Upper housing of a motor overload relay; its deck carries the trip contacts. Datum: centre of the lower edge, (x, y), z up, mm.

- Base below: 81 × 50.
- Power links, 8 × 2, run through along y at x = 0, ±19, on z = 0.
- Board top z = 13.6; 2.9 tapping screws from below at (±31, ±15).
- Trip slider: must stop at z = 47. Its lifter Ø3 (−18, −6.5) and flag 8 × 3 (5.5, 16) pass through.
- Reset bar, stroke 4: stems at (13.5, −17.7), (−18.5, −17.7), guided from z = 35, tapering from Ø4.15 at z = 69.5 to Ø3.55 at z = 35 with the bar at rest; pusher Ø4.15 (−6, −16.5).
- Dial shank Ø9.2 (20.5, 11).
- Terminals 8 × 17 × 1.5, tops z = 50, centres (−28.5, −1), (−10, −1); M3 screws at y = 3, 0.5 N·m. The first is cut short by a step up at y = −5.5 to −7; from y = −8.5 on, its underside lies at z = 56.2.
- Contact leaf: underside z = 52.6, 2.2 screw (21, −9.25), 2.4 hole (33, −9.25), 2 mm slot ending at x = 18.5.
- Lid: its wall at y = −4 to −2 rests on the terminals and holds them down. Screws: 2.2 (−28.5, −19.5) from above, 2.9 (32, 5) from below into the lid.
- Add-on seat: 6 × 8 at (−19, 15), top z = 52, with a 2.5 hole 3 mm deep.
- 230 V; 4,000 yearly.

Contact gaps depend on where the leaf, both terminals and the slider's stop lie relative to each other. One moulding therefore holds them all, in glass-filled, flame-retardant PBT: stiff, insulating and injection moulded.

The shell has 2.5 mm walls and a 3 mm deck from z = 47 to 50, whose underside stops the slider. Link slots open at the lower edge and the deck's holes run straight through, so the mould needs no slides.

The terminals lie in recesses 1.5 mm deep with 0.1 mm clearance each side, which resist the screwdriver. A rib supports the stepped one.

The leaf sits on a raised seat. A key in its slot and a 2.35 mm peg in its hole, 15.6 mm apart, keep it from turning as its screw is tightened.

Posts reach down from the deck to clamp the board, with 2.6 mm screw holes 11 mm deep. Blocks under the deck guide the reset stems over 15 mm, so the bar does not tilt much when pushed at one end.

CAD program (FreeCAD, mm):

```python
"""Relay body. Its lower edge, the brief's z = 0, is at z = 30 here."""

import math
import FreeCAD as App
import Part
from FreeCAD import Vector

CENTRE = [(0, 0)]
DRAFT, GUIDE_DRAFT = 1, 0.5


def corners(x, y):
    return [(-x, y), (x, y), (x, -y), (-x, -y)]


POLE_PITCH = 19
POLES = [(k * POLE_PITCH, 0) for k in (-1, 0, 1)]
SEAT_Z = 28
STRAP_T = 2
BRASS_T = 1.5
STRAP_TOP = SEAT_Z + STRAP_T
TAG_W = 8
RELAY_W = 81
RELAY_H = 50
RELAY_WALL = 2.5
RELAY_UNDER = 77
RELAY_DECK = 80
LINK_W = 8
BOARD_T = 1.6
BOARD_Z = 42
BOARD_SCREWS = corners(31, 15)
BOARD_TOP = BOARD_Z + BOARD_T
SOLENOID_AT, DIAL_AT, FLAG_AT = (-6, -13.5), (20.5, 11), (5.5, 16)
TRIP_XS, TRIP_SCREW_Y, TRIP_PLATE_END = (-28.5, -10), 3, 7.5
STOP_AT, TRIP_AT = (TRIP_XS[0], -12), (TRIP_XS[1], -6.5)
TRIP_TIP_D = 4
TRIP_TIP_T = 0.8
TIP_LAND = 3
LEAF_T = 0.4
LEAF_W = 3.5
LEAF_X = 18
LEAF_ROOT = 18
LEAF_BEND = 2
LEAF_KEY, LEAF_SCREW, LEAF_PEG = [(LEAF_X + x, (STOP_AT[1] + TRIP_AT[1]) / 2) for x in (-0.6, 3, LEAF_ROOT - 3)]
LEAF_SLOT = TRIP_AT[1] - STOP_AT[1] - LEAF_W
LIFTER_AT = (-18, TRIP_AT[1])
LEAF_SLOPE = math.tan(math.radians(LEAF_BEND))
LEAF_Z = RELAY_DECK + 2 * TRIP_TIP_T + (LEAF_X - TRIP_AT[0]) * LEAF_SLOPE
STOP_Z = LEAF_Z + LEAF_T + 2 * TRIP_TIP_T + (LEAF_X - STOP_AT[0]) * LEAF_SLOPE
RISER_Y = -5.5  # the first terminal steps up here, over an arm of the leaf
STEMS = [(13.5, -17.7), (-18.5, -17.7)]
STEM_D = 4.15
STEM_END = 65
PUSHER_AT = (SOLENOID_AT[0], -16.5)
LID_SCREW = (-28.5, -19.5)
LID_BOSS = (32, 5)
ADD_ON_AT = (-19, 15)


def outline(w, h, r, z):
    """A centred rectangle at height z, with corners of radius r."""
    x, y = w / 2, h / 2
    if not r:
        return Part.makePolygon([Vector(px, py, z) for px, py in corners(x, y) + [(-x, y)]])
    a, b = x - r, y - r
    up = Vector(0, 0, 1)
    return Part.Wire([
        Part.makeCircle(r, Vector(a, b, z), up, 0, 90),
        Part.makeLine(Vector(a, y, z), Vector(-a, y, z)),
        Part.makeCircle(r, Vector(-a, b, z), up, 90, 180),
        Part.makeLine(Vector(-x, b, z), Vector(-x, -b, z)),
        Part.makeCircle(r, Vector(-a, -b, z), up, 180, 270),
        Part.makeLine(Vector(-a, -y, z), Vector(a, -y, z)),
        Part.makeCircle(r, Vector(a, -b, z), up, 270, 360),
        Part.makeLine(Vector(x, -b, z), Vector(x, b, z)),
    ])


def slab(w, h, z0, z1, at=CENTRE, r=0, draft=DRAFT):
    """Blocks from z0 to z1, narrowing by the draft, one at each place."""
    inset = abs(z1 - z0) * math.tan(math.radians(draft))
    start = outline(w, h, r, z0)
    end = outline(w - 2 * inset, h - 2 * inset, r - inset if r else 0, z1)
    solid = Part.makeLoft([start, end], True, True)
    return [solid.translated(Vector(x, y, 0)) for x, y in at]


def post(d, z0, z1, at=CENTRE, draft=DRAFT):
    """Round posts from z0 to z1, narrowing by the draft, one at each place."""
    height = abs(z1 - z0)
    along = Vector(0, 0, 1 if z1 > z0 else -1)
    if draft:
        end_r = d / 2 - height * math.tan(math.radians(draft))
        return [Part.makeCone(d / 2, end_r, height, Vector(x, y, z0), along) for x, y in at]
    return [Part.makeCylinder(d / 2, height, Vector(x, y, z0), along) for x, y in at]


def bore(d, z0, z1, at=CENTRE, draft=0):
    return post(d, z0, z1, at, draft)


def shifted(points, by):
    return [(x + by[0], y + by[1]) for x, y in points]


TRIP_PLATE_L = TRIP_PLATE_END - TRIP_AT[1] + TIP_LAND
TRIP_PLATE_Y = TRIP_PLATE_END - TRIP_PLATE_L / 2

part = slab(RELAY_W, RELAY_H, STRAP_TOP, RELAY_DECK, r=2.5, draft=GUIDE_DRAFT)[0]
part = part.fuse(slab(5, 3, STRAP_TOP, RELAY_DECK, [(-RELAY_W / 2, y) for y in (-21, 21)], draft=GUIDE_DRAFT))  # side rails
part = part.cut(slab(RELAY_W - 2 * RELAY_WALL, RELAY_H - 2 * RELAY_WALL, STRAP_TOP, RELAY_UNDER, r=1, draft=GUIDE_DRAFT))
part = part.cut(slab(LINK_W + 0.5, 60, STRAP_TOP, STRAP_TOP + STRAP_T, POLES, draft=0))
part = part.fuse(post(6.4, RELAY_UNDER, BOARD_TOP, BOARD_SCREWS, GUIDE_DRAFT))
part = part.cut(bore(2.6, BOARD_TOP, BOARD_TOP + 11, BOARD_SCREWS, DRAFT))
part = part.fuse(post(5.5, RELAY_UNDER, RELAY_UNDER - 4, [LID_SCREW]))
part = part.cut(bore(1.7, RELAY_DECK, RELAY_DECK - 5.5, [LID_SCREW]))
part = part.fuse(slab(6, 8, RELAY_DECK, RELAY_DECK + 2, [ADD_ON_AT], r=0.6))
part = part.cut(bore(2.5, RELAY_DECK + 2, RELAY_DECK - 1, [ADD_ON_AT]))
part = part.cut(slab(TAG_W + 0.2, TRIP_PLATE_L + 0.2, RELAY_DECK, RELAY_DECK - BRASS_T, [(x, TRIP_PLATE_Y) for x in TRIP_XS], draft=0))
part = part.cut(bore(TRIP_TIP_D, RELAY_DECK, RELAY_DECK - BRASS_T - 0.6, [TRIP_AT], DRAFT))  # clears the tail of the second terminal's contact rivet
part = part.fuse(slab(TAG_W - 1, 1.4, RELAY_UNDER, STOP_Z, [(STOP_AT[0], RISER_Y - 2 * BRASS_T - 0.4)], draft=GUIDE_DRAFT))  # carries the first terminal's step
part = part.fuse(slab(6, 9, RELAY_DECK, LEAF_Z, [LEAF_SCREW], r=0.6))  # the leaf's seat; a key between its arms and a peg in its tail aim it
part = part.fuse(slab(2, LEAF_SLOT, RELAY_DECK, LEAF_Z + 1.5, [LEAF_KEY], r=0.3, draft=GUIDE_DRAFT))
part = part.fuse(post(5.5, RELAY_UNDER, RELAY_UNDER - 3, [LEAF_SCREW]))
part = part.cut(bore(1.7, LEAF_Z, LEAF_Z - 7, [LEAF_SCREW]))
part = part.fuse(post(3.5, RELAY_DECK, LEAF_Z, [LEAF_PEG]))
part = part.fuse(post(2.35, LEAF_Z, LEAF_Z + 1.5, [LEAF_PEG]))
part = part.fuse(slab(8, 10, RELAY_UNDER, STEM_END, shifted(STEMS, (0, -1)), r=2, draft=GUIDE_DRAFT))  # guides of the reset bar
part = part.cut(bore(STEM_D + 0.1, RELAY_DECK, STEM_END, STEMS, GUIDE_DRAFT))
for d, places in ((5, [(x, TRIP_SCREW_Y) for x in TRIP_XS] + [PUSHER_AT]), (4.2, [LIFTER_AT]), (10, [DIAL_AT]), (3.2, [LID_BOSS])):
    part = part.cut(bore(d, RELAY_UNDER, RELAY_DECK, places))
part = part.cut(slab(8.8, 3.8, RELAY_UNDER, RELAY_DECK, [FLAG_AT], draft=0))

result = part.removeSplitter()
Part.show(result)
```
